We need the left side rail of a drive tray, 200,000 a year. Datum: front end y 0, mid-height z 0, x from the tray's centre.

The drive's side lies at x −35.1 and the bay wall 0.2 to 0.5 mm outside x −38.1; the guide takes a rail 15 mm high. Two M3 × 4.5 countersunk screws (5 mm heads) at z −4.5, y 36 and 112.6 for a SAS drive or 21.4 and 98 for one with an interposer, may enter the drive 2 mm and must not touch the bay.

The front body's rear face, with shield, is at y 9.0. It offers a 2.2 mm countersunk screw at x −27, z 0, and a 2.2 mm peg at x −31, z 4.6.

Two joined light pipes, 1.5 × 1.8 mm at z −0.1 and 3.7, slide in from the front and snap in at y 88.3. A 0.15 mm grounding strip, 3.7 mm wide, runs outside from y 17 to 52, with both ends passing inward. At y 21.4 and 36 it widens to 6 mm round an eye, where the screw's head pinches two petals, 1.8 mm wide, in the countersink. Behind the eyes it bows out to the bay wall, and a dimple near its rear end touches the drive. Pull along the rail: 50 N. Flame rating V-0.

Drive and bay leave 3 mm. I mould the rail in PC-ABS V0 and draw it across that thickness, with 1° of draft from the middle. The flange's two holes run across that draw, and its front and rear faces have no draft, so slides before and behind it form them.

The screws' seats are 0.4 mm deep, so the heads end 0.2 mm below the outer face and the tips enter the drive 1.7 mm. The front holes are 3.2 mm and locate; the rear ones are 3.4 mm.

The pipes run in a channel 1.7 mm deep, above the screw holes. Two windows from outside leave 1 mm lips for the pipes' ears to snap behind, and let the tool form those lips without a slide. A larger window at the front gives the pipes room where they bend down.

That window weakens the root of the flange, so a sill carries its lower part and two gussets, 1.2 × 4 mm, stand above and below. The strip gets a shallow seat, two slots for its ends and a deeper relief under its bow.

CAD program (CadQuery, mm):

```python
"""Left rail."""

import math

import cadquery as cq

DRAFT = 1
PLAY = 0.2
SNUG = 0.05  # the play of what locates
BAY_W, HOLE_PITCH, HOLE_UP, HOLE_D = 70.2, 76.6, 3, 3.2
FRONT_HOLES = (21.4, 36)  # the forward set leaves room for an interposer
REAR_HOLES = [y + HOLE_PITCH for y in FRONT_HOLES]
REAR_HOLE_D, REAR_SEAT_W = 3.4, 5.5  # ISO 273 medium for M3: the front holes locate, and the rear ones take up the scatter of the pitch
RAIL_L, RAIL_H, RAIL_T = 126.2, 15, 3
RAIL_IN = BAY_W / 2
RAIL_MID, RAIL_OUT = RAIL_IN + RAIL_T / 2, RAIL_IN + RAIL_T
TOP = RAIL_H / 2
HOLE_Z = HOLE_UP - TOP
RAIL_CHAMFER, RAIL_LEAD, REBATE = 1, (0.6, 2), 0.4
SINK_D, HEAD_SUNK = 5.1, 0.2  # the drive screws' heads lie below the faces that slide
FLANGE_TIP, FLANGE_FRONT, FLANGE_BACK = 18, 9, 11.35
SCREW_Y = FLANGE_BACK - PLAY / 2  # the heads of the flange screws
POCKET_DEPTH = RAIL_T / 2
POCKET_R = 0.4
LEFT_POCKETS, LEFT_POCKET_Z = [(66, 84.8), (101.7, 108.8)], (-6.2, -2.6)
REAR_SLOT_Y = (119, 124)
LEFT_SLOT_Z = (-4.9, -3.2)
WINDOW_Y, WINDOW_Z, WINDOW_STEP = (4.3, 14.8), (-5.1, 4.8), (12.4, -2.5)
GUSSET, GUSSET_H = (1.2, 4), 1.8  # across and along the left rail, before its flange
MARK_Y, MARK_Z, MARK_W, MARK_DEPTH = (37.4, 113), (1, 4.8), 12, 0.25
MARK_POINT = (4.6, 1.9)
PIPE_H = 1.8
PIPE_Z = (-0.1, 3.7)
CHANNEL_DEPTH, CHANNEL_Z, CHANNEL_LEAD = 1.7, (-1.2, WINDOW_Z[1]), 3
BRIDGE_Y, BRIDGE_W = (22, 60, 118), 2
BRIDGE_Z = (PIPE_Z[0] + PIPE_H / 2, PIPE_Z[1] - PIPE_H / 2)
GATE_RELIEF = 0.4
CLIP_Y, CLIP_L, CLIP_H, CLIP_T = 88.3, 4.2, 1.3, 1
DRIVE_SCREW = (3, 5, 4.5)  # countersunk; it enters the drive 1.7, and SFF-8201 allows 2 in the thinnest
BEZEL_SCREW, HEAD_RIM = (2.2, 3.8, 7), 0.2  # countersunk
STRIP_T = 0.15
SEAT_DEPTH, TAB_DEPTH, TOE_DEPTH = HEAD_SUNK + HEAD_RIM, 0.5, 0.4
SEAT_X = RAIL_OUT - SEAT_DEPTH
LEAF_X, TAB_X, TAIL_X = SEAT_X + STRIP_T / 2, RAIL_IN + TAB_DEPTH - STRIP_T / 2, RAIL_IN + STRIP_T / 2
BOW = [(LEAF_X, 40.5), (38.8, 47.5), (37.8, 52.5), (TAIL_X, 57.2)]
TOE = [(TAIL_X, 62.2), (TAIL_X + TOE_DEPTH - STRIP_T, 63.7)]  # it presses on the rail, and leaves the dimple free to give
LEAF_PATH = [(TAB_X, 13.6), (TAB_X, 15.9), (LEAF_X, 17.1), *BOW, *TOE]
LEAF_W = 3.7
TAB_W, LOBE = 2.8, [(-3.6, LEAF_W / 2), (-2, HOLE_UP), (2, HOLE_UP), (3.6, LEAF_W / 2)]  # the edge beside an eye
TAB_SLOT_Y, TAIL_SLOT_Y = (15.3, 17.6), (51.6, 60)
PETAL_W = 1.8
PEG_X = 31
PEG_Z = 4.6
PEG_D = 2.2
BUTTON_X = -27


def across(y):
    """The plane at y, seen from the front; a positive extrusion comes forward."""
    return cq.Workplane("XZ", origin=(0, y, 0))


def along(x):
    """The plane at x, with y and z as its axes."""
    return cq.Workplane("YZ", origin=(x, 0, 0))


def about(middle, size):
    return middle - size / 2, middle + size / 2


def countersink(d, head, rim=0):
    """The cutter of a 90 degree countersunk hole that enters at z = 0 and runs to -z."""
    return (
        cq.Workplane("XZ")
        .polyline([(0, 1), (head / 2, 1), (head / 2, -rim), (d / 2, (d - head) / 2 - rim), (d / 2, -RAIL_T), (0, -RAIL_T)])
        .close()
        .revolve(360, (0, 0, 0), (0, 1, 0))
    )


def pockets(x, depth, places, r=0, draft=DRAFT):
    """The cutter of drafted pockets in a rail's face at x, each given by its limits in y and z."""
    cutter = cq.Workplane()
    for y, z in places:
        area = cq.Sketch().rect(y[1] - y[0], z[1] - z[0])
        if r:
            area = area.vertices().fillet(r)
        cutter = cutter.union(along(x).center(sum(y) / 2, sum(z) / 2).placeSketch(area).extrude(depth, taper=draft))
    return cutter


def petal_grooves():
    """The cutter that takes a countersink one strip's thickness deeper under two petals."""
    return countersink(DRIVE_SCREW[0], DRIVE_SCREW[1] + 3 * STRIP_T).intersect(
        cq.Workplane().box(PETAL_W + PLAY, 2 * SINK_D, 2 * RAIL_T)
    )


def rail():
    """What both rails have: bar, flange, drive holes and the seat of the grounding spring."""
    seat_z, tab_z = about(HOLE_Z, LEAF_W + PLAY), about(HOLE_Z, TAB_W + PLAY)
    root, tip = [TOP - (RAIL_MID - x) * math.tan(math.radians(DRAFT)) for x in (RAIL_IN, FLANGE_TIP)]
    side = cq.Sketch().rect(RAIL_L, RAIL_H).vertices().chamfer(RAIL_CHAMFER * 0.6)
    body = along(RAIL_MID).center(RAIL_L / 2, 0).placeSketch(side).extrude(RAIL_T / 2, both=True, taper=DRAFT)
    # A chamfer behind the bezel, and the lead-in that finds the bay
    body = body.cut(
        cq.Workplane("XY", origin=(0, 0, -TOP))
        .polyline([(RAIL_OUT - RAIL_CHAMFER, 0), (RAIL_OUT, 0), (RAIL_OUT, RAIL_CHAMFER)])
        .close()
        .polyline([(RAIL_OUT - RAIL_LEAD[0], RAIL_L), (RAIL_OUT, RAIL_L - RAIL_LEAD[1]), (RAIL_OUT, RAIL_L)])
        .close()
        .extrude(RAIL_H)
    )
    body = body.cut(pockets(RAIL_OUT, -REBATE, [((0, RAIL_L), (TOP - REBATE, TOP))], draft=0))
    # Flange
    flange = (
        across(FLANGE_BACK)
        .polyline([(RAIL_IN, root), (FLANGE_TIP, tip), (FLANGE_TIP, -tip), (RAIL_IN, -root)])
        .close()
        .extrude(FLANGE_BACK - FLANGE_FRONT)
        .edges("|Y and <X")
        .fillet(0.8)
    )
    body = body.union(flange)
    # Seat of the grounding spring, with a slot for its tab, room under its bow and a window for its tail
    seat = pockets(RAIL_OUT, -SEAT_DEPTH, [((TAB_SLOT_Y[0], TAIL_SLOT_Y[0]), seat_z)])
    for y in FRONT_HOLES:
        edge = [(y + u + math.copysign(PLAY, u), HOLE_Z + v + PLAY / 2) for u, v in LOBE]
        seat = seat.union(
            along(RAIL_OUT)
            .polyline([(edge[0][0], -TOP - 1), (edge[-1][0], -TOP - 1)] + edge[::-1])
            .close()
            .extrude(-SEAT_DEPTH, taper=DRAFT)
        )
    body = (
        body.cut(seat)
        .cut(pockets(RAIL_OUT, -RAIL_T / 2, [(TAB_SLOT_Y, tab_z), ((BOW[0][1], TAIL_SLOT_Y[1]), seat_z)]))
        .cut(pockets(RAIL_IN, RAIL_T / 2, [(TAB_SLOT_Y, tab_z), (TAIL_SLOT_Y, seat_z)]))
        .cut(pockets(RAIL_IN, TAB_DEPTH, [((LEAF_PATH[0][1] - PLAY, TAB_SLOT_Y[1]), tab_z)]))
        .cut(pockets(RAIL_IN, TOE_DEPTH, [((TAIL_SLOT_Y[0], TOE[1][1] + 1), seat_z)]))
    )
    # Seats for the heads of the rear screws, open to the lower edge
    body = body.cut(
        along(RAIL_OUT)
        .pushPoints([(y, -TOP) for y in REAR_HOLES])
        .slot2D(2 * HOLE_UP + REAR_SEAT_W, REAR_SEAT_W, 90)
        .extrude(-SEAT_DEPTH, taper=DRAFT)
    )
    # Drive holes, all with the same full countersink; the front ones have grooves for the spring's petals
    for holes, d in ((FRONT_HOLES, HOLE_D), (REAR_HOLES, REAR_HOLE_D)):
        cutter = countersink(d, DRIVE_SCREW[1]).rotate((0, 0, 0), (0, 1, 0), 90)
        for y in holes:
            body = body.cut(cutter.translate((SEAT_X, y, HOLE_Z)))
    grooves = petal_grooves().rotate((0, 0, 0), (0, 1, 0), 90)
    for y in FRONT_HOLES:
        body = body.cut(grooves.translate((SEAT_X, y, HOLE_Z)))
    return body


def pipe_channel():
    """The channel along the inside of the left rail; the pipes slide in from the front, and its mouth squeezes their ears together."""
    (low, high), mouth, sill = CHANNEL_Z, WINDOW_Y[1], WINDOW_STEP[1]
    return (
        along(RAIL_IN)
        .polyline([(mouth - 1, sill + PLAY), (mouth + CHANNEL_LEAD, low), (RAIL_L + 1, low), (RAIL_L + 1, high), (mouth - 1, high)])
        .close()
        .extrude(CHANNEL_DEPTH, taper=DRAFT)
        .union(pockets(RAIL_IN, CHANNEL_DEPTH, [((-1, WINDOW_Y[0] + 1), WINDOW_Z)]))
        .union(pockets(RAIL_IN + CHANNEL_DEPTH, GATE_RELIEF, [(about(BRIDGE_Y[1], BRIDGE_W + 1), BRIDGE_Z)], POCKET_R))
    )


def pipe_window():
    """The window at the front of the left rail; a sill in it carries the lower third of the flange."""
    step_y, step_z = WINDOW_STEP
    through = [((WINDOW_Y[0], FLANGE_FRONT), WINDOW_Z), (WINDOW_Y, (step_z, WINDOW_Z[1]))]
    return pockets(RAIL_OUT, -RAIL_T, through).union(
        pockets(RAIL_OUT, CHANNEL_DEPTH - RAIL_T, [((WINDOW_Y[0], step_y), WINDOW_Z)])
    )


def clip_windows():
    """Two windows that leave a lip on each side of the channel, for the light pipe's ears."""
    low, high = CHANNEL_Z
    return pockets(RAIL_OUT, CLIP_T - RAIL_T, [(about(CLIP_Y, CLIP_L), z) for z in ((low - CLIP_H, low + PLAY), (high - PLAY, high + CLIP_H))])


part = (
    rail()
    .cut(pipe_channel())
    .cut(pipe_window())
    .cut(clip_windows())
    .cut(pockets(RAIL_IN, RAIL_T / 2, [(REAR_SLOT_Y, LEFT_SLOT_Z)]))
    .cut(pockets(RAIL_OUT, -RAIL_T / 2, [(REAR_SLOT_Y, LEFT_SLOT_Z)]))
    .cut(pockets(RAIL_IN, POCKET_DEPTH, [(y, LEFT_POCKET_Z) for y in LEFT_POCKETS], POCKET_R))
)
# Gussets above and below the window, and the flange's holes for screw and peg
for z in (WINDOW_Z[1] + PLAY, WINDOW_Z[0] - PLAY - GUSSET_H):
    part = part.union(
        cq.Workplane("XY", origin=(0, 0, z))
        .polyline([(RAIL_IN, FLANGE_FRONT), (RAIL_IN - GUSSET[0], FLANGE_FRONT), (RAIL_IN, FLANGE_FRONT - GUSSET[1])])
        .close()
        .extrude(GUSSET_H)
    )
part = part.cut(
    countersink(BEZEL_SCREW[0] + 0.3, BEZEL_SCREW[1] + 0.2, HEAD_RIM - 0.1)
    .rotate((0, 0, 0), (1, 0, 0), -90)
    .translate((-BUTTON_X, SCREW_Y, 0))
)
part = part.cut(across(FLANGE_FRONT).moveTo(PEG_X, PEG_Z).circle((PEG_D + SNUG) / 2).extrude(-RAIL_T))
# Sunk fields that point at the holes for a SAS drive
for y in MARK_Y:
    left, right = about(y, MARK_POINT[0])
    point = (
        along(RAIL_OUT)
        .polyline([(y, MARK_Z[0] - MARK_POINT[1]), (right, MARK_Z[0]), (left, MARK_Z[0])])
        .close()
        .extrude(-MARK_DEPTH)
    )
    part = part.cut(pockets(RAIL_OUT, -MARK_DEPTH, [(about(y, MARK_W), MARK_Z)], 0.5, draft=0).union(point))

result = part.mirror("YZ")
```
